Each of the robot's two tables runs on a belt-driven slide that must be roofed against solder drops and flux. A saddle moves along the slide under your roof and comes up outside it to carry the table.

Origin: middle of the slide, on top of the base's shell; x across, y along, z up. The shell's opening to be covered is 112 x 474 mm. Two supports, 16 mm long, are centred at y = ±225; their tops are at z = 23.5, with M3 threads at x = ±25. The saddle's plate passes with its top at z = 9, and screw heads on it reach z = 12 within x = ±53. Its risers' inner faces are at x = ±79, and the table's underside passes at z = 29. Someone will lean a hand on the cover: count on 50 N in the middle. We need 600 a year.

Between the supports the cover spans 450 mm, and it may not sag onto the saddle. A flat 1.5 mm sheet would bend 31 mm under 50 N. With a 15 mm skirt down each side, I rises from 44 to 2,600 mm⁴ and the sag drops to 0.5 mm.

The skirts end at z = 10, 1 mm above the saddle's plate, so they still clear it under that hand. The cover is 155 mm wide, which leaves 1.5 mm to each riser, and its top at z = 25 is 4 mm below the table. The end walls reach down to 0.5 mm above the shell, as nothing passes there. At 487 mm long it overlaps the opening at both ends.

5052-H32 aluminium folds at a 1.5 mm radius and doesn't rust where hot solder marks the coat. It is laser-cut and folded; the corners are welded, ground flush and powder coated. Four M3 screws hold it.

The part in CadQuery (millimetres):

```python
"""Y cover. Drawn with its top face on z = 0, which is z = 25 in the brief; x and y are the brief's."""

from math import cos, radians, sin
import cadquery as cq

CLEAR = {3: 3.4, 4: 4.5, 5: 5.5, 6: 6.6, 8: 9}
BASE_D = 490
SHEET = 1.5
SEAM, RELIEF = 0.2, 0.5
BUFFER_L = 10
Y_TRAVEL = 332
Y_MID = BASE_D / 2
SADDLE_L = 82
Y_COVER_W, Y_COVER_H, Y_SKIRT = 155, 25, 15
BRIDGE_T = 16
BRIDGE_Y = (Y_TRAVEL + SADDLE_L + BRIDGE_T) / 2 + BUFFER_L
COVER_SCREW_X = 25


def bend(plane, edge, half):
    """A quarter bend down from the plate's edge, with the sheet's thickness as its inner radius."""
    r, a = 2 * SHEET, radians(45)
    return (
        cq.Workplane(plane)
        .moveTo(edge, 0)
        .threePointArc((edge + r * sin(a), r * cos(a) - r), (edge + r, -r))
        .lineTo(edge + SHEET, -r)
        .threePointArc((edge + SHEET * sin(a), SHEET * cos(a) - r), (edge, -SHEET))
        .close()
        .extrude(half, both=True)
    )


def mirrored(half):
    return half + [(-x, y) for x, y in reversed(half)]


def winged(half, wing, leg):
    """A flange's outline that grows wider past its bend, up to the corner's seam."""
    return mirrored([(half, 0), (half, -RELIEF), (half + wing, -RELIEF), (half + wing, -leg)])


x, y = Y_COVER_W / 2 - 2 * SHEET, Y_MID - 2 * SHEET - 1.5
end, side = x - RELIEF, y - RELIEF

plate = (
    cq.Workplane("XY")
    .rect(2 * x, 2 * side)
    .extrude(-SHEET)
    .union(cq.Workplane("XY").rect(2 * end, 2 * y).extrude(-SHEET))
)

side_flange = bend("XZ", x, side).union(
    cq.Workplane("YZ", origin=(x + SHEET, 0, -2 * SHEET))
    .polyline(winged(side, RELIEF + SHEET - SEAM, Y_SKIRT - 2 * SHEET))
    .close()
    .extrude(SHEET)
)

end_flange = bend("YZ", y, end).union(
    cq.Workplane("XZ", origin=(0, y + 2 * SHEET, -2 * SHEET))
    .polyline(winged(end, RELIEF + 2 * SHEET, Y_COVER_H - 2 * SHEET - 0.5))
    .close()
    .extrude(SHEET)
)

result = (
    plate
    .union(side_flange)
    .union(side_flange.mirror("YZ"))
    .union(end_flange)
    .union(end_flange.mirror("XZ"))
    .faces(">Z")
    .workplane(origin=(0, 0, 0))
    .rect(2 * COVER_SCREW_X, 2 * BRIDGE_Y, forConstruction=True)
    .vertices()
    .hole(CLEAR[3])
)
```
